In a flameproof mine starter, three terminal studs stay live at 1,140 V even when the isolator is off. A fitter working in the open case must not be able to touch them.

Datum: the middle stud, at the underside of the roof from which all three hang.

- Studs at x -50, 0 and 50. Each has a hexagon of 30 across flats at the roof and ends 55 mm below it.
- One insulated core of 8 mm leaves each stud downward.
- The roof has two blind M6 threads, at (-25, -24) and (25, 24).
- On one side the next stud's axis is 120 mm from the datum; on the other the case wall is 110 mm away.
- Each phase is to be parted from the next.
- Damp air, vibration, occasional heat from a loose terminal.
- 40 a year.

At 40 a year a mould would never pay, so this is a block sawn from phenolic laminate and drilled on the mill. The laminate insulates, and does not melt if a terminal runs hot.

The block is 156 x 70 x 73 mm. Each stud gets its own pocket of 38 mm, open toward the roof. The hexagon measures 34.6 over its corners, so it goes in with 1.7 mm a side. Between pockets 12 mm of laminate remains, which parts the phases.

The pockets are 68 mm deep, leaving 13 mm under the stud's end for the core to come away. The 5 mm floor has a 9 mm hole under each stud: enough for an 8 mm core, too small for a finger.

Two 6.6 mm holes run the full height on the given threads. They lie diagonally, between pockets, where about 12 mm of material still separates them from the live parts.

The part in CadQuery (millimetres):

```python
"""Stud shroud."""

import cadquery as cq

CLEAR = {4: 4.5, 6: 6.6, 8: 9, 10: 11, 12: 13.5, 16: 17.5, 20: 22, 24: 26}  # ISO 273
POLE_PITCH = 50
POLES = [(k * POLE_PITCH, 0) for k in (-1, 0, 1)]
BOOT_L, BOOT_W, BOOT_H, BOOT_FLOOR, BOOT_POCKET, CORE_D = 156, 70, 73, 5, 38, 9  # the shroud of the studs that stay live
BOOT_SCREWS = [(way * POLE_PITCH / 2, way * 24) for way in (-1, 1)]


def make_stud_shroud():
    """Shuts in the three studs that stay live with the isolator off, each in a pocket of its own; only their insulated cores come out.
    z = 0 is its lower face, on the middle stud's axis; the underside of the roof lies at z = 73"""
    return (
        cq.Workplane("XY")
        .box(BOOT_L, BOOT_W, BOOT_H, centered=(True, True, False))
        .faces(">Z")
        .workplane(origin=(0, 0, BOOT_H))
        .pushPoints(POLES)
        .cboreHole(CORE_D, BOOT_POCKET, BOOT_H - BOOT_FLOOR)
        .faces(">Z")
        .workplane(origin=(0, 0, BOOT_H))
        .pushPoints(BOOT_SCREWS)
        .hole(CLEAR[6])
    )


result = make_stud_shroud()
```
